Design the link that pushes a gripper jaw shut as the piston's crosshead comes down.
- It turns on two fixed, hardened 5 mm pins, one in the crosshead and one in the jaw's heel. Both sit in slots 10.2 mm wide.
- With the jaw parallel to its partner, the pins are 15.5 mm apart across the gripper. The jaw's lever is 10 mm. The link must reach its straight position with the jaw about one degree further in, to allow for wear.
- Nearest wall to either pin's centre: 5 mm.
- The roof of the jaw's slot starts 5 mm above the heel pin and rises at 15 degrees toward the other pin. The link tilts up to 20 degrees toward it.
- Compression 0.7 kN at rated grip, an estimated 3 kN if something jams near the straight position.
- A cycle every few seconds, two shifts, no relubrication.
- 1,600 a year.

One degree on a 10 mm lever is about 0.2 mm, so the centres are 15.7 mm apart.

The link fills its slots at 10 mm thick, which spreads the load: 700 / (5 x 10) = 14 MPa in the eyes, and 60 MPa in a jam. Since the eyes turn on hard pins, I use 16MnCr5, milled from flat bar, case-hardened, and ground on faces and bores. The bores are 5.04 mm.

Eyes of 4.7 mm radius clear the walls by 0.3 mm. Straight sides at that height would foul the roof of the slot, because the link tilts more steeply than the roof rises. The flanks are therefore hollowed to a 6 mm waist, which still sees only 50 MPa at 3 kN.

A 2 mm hole enters each eye from above, at right angles to the load, and holds a charge of grease. Whether that lasts for life has to be tested.

The model, in CadQuery:

```python
"""Link."""

import cadquery as cq

LEAD = 0.3  # chamfer of the bores' mouths and of the outer edges
RUN = 0.04  # play of a running or sliding fit
HEAD_PIN_X = 8
PIVOT_X = 21.5
HEEL_X = 2
LINK_T, LINK_R = 10, 4.7
LINK_WAIST = 6
GREASE_D = 2  # a pocket of grease in the unloaded side of each eye
LINK_PIN_D = 5
OVERCLOSE = 0.2  # takes up the pins' play and wear: empty jaws close a degree past parallel
LINK_L = PIVOT_X + HEEL_X - HEAD_PIN_X + OVERCLOSE


def link_flank():
    """Radius of the link's hollow flank, and x and z of the point where it meets an eye, from the link's middle."""
    radius = ((LINK_L / 2) ** 2 + (LINK_WAIST / 2) ** 2 - LINK_R ** 2) / (2 * LINK_R - LINK_WAIST)
    share = radius / (radius + LINK_R)
    return radius, share * LINK_L / 2, (1 - share) * (radius + LINK_WAIST / 2)


_, x, z = link_flank()
link = (
    cq.Workplane("XZ")
    .moveTo(-x, -z)
    .threePointArc((0, -LINK_WAIST / 2), (x, -z))
    .threePointArc((LINK_L / 2 + LINK_R, 0), (x, z))
    .threePointArc((0, LINK_WAIST / 2), (-x, z))
    .threePointArc((-LINK_L / 2 - LINK_R, 0), (-x, -z))
    .close()
    .extrude(LINK_T / 2, both=True)
    .faces("|Y")
    .edges()
    .chamfer(LEAD)
)

bores = (
    cq.Workplane("XZ")
    .rarray(LINK_L, 1, 2, 1)
    .circle((LINK_PIN_D + RUN) / 2)
    .extrude(LINK_T, both=True)
)
link = (
    link.cut(bores)
    .faces("|Y")
    .edges(cq.selectors.RadiusNthSelector(0))
    .chamfer(LEAD - RUN / 2)
)

grease = (
    cq.Workplane("XY")
    .rarray(LINK_L, 1, 2, 1)
    .circle(GREASE_D / 2)
    .extrude(2 * LINK_R)
)
result = link.cut(grease)
```
